- Closes the front edge of a powered hand behind and below the four knuckles.
- Datum: knuckle axis at mid-hand; x toward the wrist, y toward the little finger, z toward the palm.
- Finger barrels, 20.4 mm across and 17.8 mm wide, turn on the axis at y ±9.5 and ±28.5. The ring finger is fanned 2 degrees and the little finger 4.
- Frame bar behind them: x 11 to 16, y ±35, underside at z -15. Two M2 threads in it, at x 13.5, y ±21.8, are reached from the back of the hand.
- A knuckle bracket behind each barrel is screwed to the bar's front. Its foot is 11.6 mm wide, at x 8.5 to 11, and reaches down to z -14.8, or -15.2 at the fanned little finger.
- The motor housing, 23.2 mm in radius round x 36, reaches lower than the bar.
- The palm's two white covers go on afterwards. They follow this part's outline at 0.5 mm and hide its screws.
- No drive load; knocks, splashes and cleaning.
- Seen by everyone, so its surface matches the white fingers.
- 200 a year.

The cover wraps round four barrels, a bar and a motor, with hollows from several sides. Printed PA12 makes that in one piece, and white lacquer matches it to the fingers.

Seen from the side, the outline is a taut band round two circles, 20.4 and 24 mm across, so it continues the knuckles' curve. The piece is 77.8 mm wide. Its skin is 1.2 mm thick, and the end cheeks are 2.5 mm, or 3.2 mm beside the bar, with a slight crown.

It clears the barrels by 0.5 mm on the index side. On the other, where the fingers are fanned, it is cut 1 mm clear, and the tilt of the little finger's barrel leaves about 0.5 mm of that. Between y ±21.5 it is cut away for the motor housing.

Only two screws hold it, about 17 mm inboard of the cheeks, so ribs run out from there to stiffen the ends. Each screw sits in a boss with 1.8 mm of nylon under its head.

The part in build123d (millimetres):

```python
"""Knuckle cover. The brief's datum, the knuckle axis, lies at x -80, z -6 here; the axes point the same way."""

import math
from build123d import *

Y = Vector(0, 1, 0)
Z = Vector(0, 0, 1)


def polar(r, angle, centre=(0, 0)):
    return (centre[0] + r * math.cos(math.radians(angle)), centre[1] + r * math.sin(math.radians(angle)))


KNUCKLE, KNUCKLE_R = (-80, -6), 10.2
CHEEK, CHEEK_R, CHEEK_Y = (-65.5, -12.7), 12, 38.5
CHEEK_CROWN = 0.4
DRIVE_X = -44
FRAME_R = 23.2
BAR_BOTTOM = -21
BAR_HALF = 35
APRON_BOLTS = [(-22.5, -21.8), (-22.5, 21.8)]
SIDE = Plane((0, 0, 0), (1, 0, 0), (0, -1, 0))  # sketches in (x, z)
CUT = Mode.SUBTRACT


def up(sketch, z0, z1, mode=Mode.ADD):
    """Extrudes a sketch in (x, y) from z0 to z1."""
    return extrude(Plane.XY.offset(z0) * sketch, z1 - z0, dir=Z, mode=mode)


def across(sketch, y0, y1, mode=Mode.ADD):
    """Extrudes a sketch in (x, z) from y0 to y1."""
    return extrude(SIDE.offset(-y0) * sketch, y1 - y0, dir=Y, mode=mode)


def outline(*corners):
    """A polygon; a third number rounds that corner."""
    with BuildSketch() as s:
        area = sum(a[0] * b[1] - b[0] * a[1] for a, b in zip(corners, corners[1:] + corners[:1]))
        Polygon(*[c[:2] for c in corners[::1 if area > 0 else -1]], align=None)
        for c in corners:
            if len(c) > 2:
                fillet(s.vertices().sort_by_distance((*c[:2], 0))[0], c[2])
    return s.sketch


def pad(x0, x1, y0, y1, r=0):
    with BuildSketch() as s, Locations(((x0 + x1) / 2, (y0 + y1) / 2)):
        RectangleRounded(abs(x1 - x0), abs(y1 - y0), r) if r else Rectangle(abs(x1 - x0), abs(y1 - y0))
    return s.sketch


def discs(d, *centres):
    with BuildSketch() as s, Locations(*(centres or [(0, 0)])):
        Circle(d / 2)
    return s.sketch


def belt(*circles):
    """What a taut band round circles (x, y, r) encloses; they are listed anticlockwise."""
    touch = []
    for a, b in zip(circles, circles[1:] + circles[:1]):
        way = math.degrees(math.atan2(b[1] - a[1], b[0] - a[0]) - math.acos((a[2] - b[2]) / math.dist(a[:2], b[:2])))
        touch.append((polar(a[2], way, a), polar(b[2], way, b)))
    with BuildSketch() as s:
        with BuildLine():
            for (p, q), (r, _) in zip(touch, touch[1:] + touch[:1]):
                TangentArc(q, r, tangent=Line(p, q) % 1)
        make_face()
    return s.sketch


def knuckle_slot(gap):
    return belt((*KNUCKLE, KNUCKLE_R + gap), (*CHEEK, CHEEK_R + gap))


with BuildPart() as p:
    across(knuckle_slot(0), -CHEEK_Y, CHEEK_Y)
    fillet(p.faces().sort_by(Axis.Y)[0].edges() + p.faces().sort_by(Axis.Y)[-1].edges(), 1)
    for side in (-1, 1):
        loft([SIDE.offset(side * y) * knuckle_slot(-border) for y, border in ((CHEEK_Y, 1.6), (CHEEK_Y + CHEEK_CROWN, 3.6))], ruled=True)
    across(knuckle_slot(-1.2), -BAR_HALF - 1, BAR_HALF + 1, CUT)
    across(outline((-95, -12), (-62, -12), (-62, -30), (-45, -30), (-45, 10), (-95, 10)), -BAR_HALF - 1, BAR_HALF + 1, CUT)
    for side in (-1, 1):  # ribs from the screws to the cheeks
        for back, top, start in ((-58, BAR_BOTTOM, 21.5), (-50, 5, BAR_HALF + 0.3)):
            across(knuckle_slot(-0.5) & pad(-68.5, back, -30, top), *sorted((side * start, side * (CHEEK_Y - 1))))
        across(knuckle_slot(-0.5) & pad(-63.5, -60, -30, -5), *sorted((side * 31, side * (CHEEK_Y - 1))))
    across(discs(2 * KNUCKLE_R + 1, KNUCKLE), -50, 0, CUT)
    across(discs(2 * KNUCKLE_R + 2, KNUCKLE), 0, 50, CUT)  # the little finger is fanned
    across(outline((-95, 15), (-72, 15), (-76, -8), (-80.5, -20), (-95, -20)), -50, 50, CUT)
    bolts = [(DRIVE_X + x, y) for x, y in APRON_BOLTS]
    up(pad(DRIVE_X - FRAME_R - 0.4, 0, -21.5, 21.5), -30, 0, CUT)
    up(discs(6.6, *bolts), BAR_BOTTOM - 2.8, BAR_BOTTOM)
    up(pad(-73, -68.5, -BAR_HALF, BAR_HALF), BAR_BOTTOM - 0.5, BAR_BOTTOM + 1, CUT)  # clears the brackets
    up(discs(4.4, *bolts), -30, BAR_BOTTOM - 1.8, CUT)
    up(discs(2.3, *bolts), -30, BAR_BOTTOM, CUT)

result = p.part
```
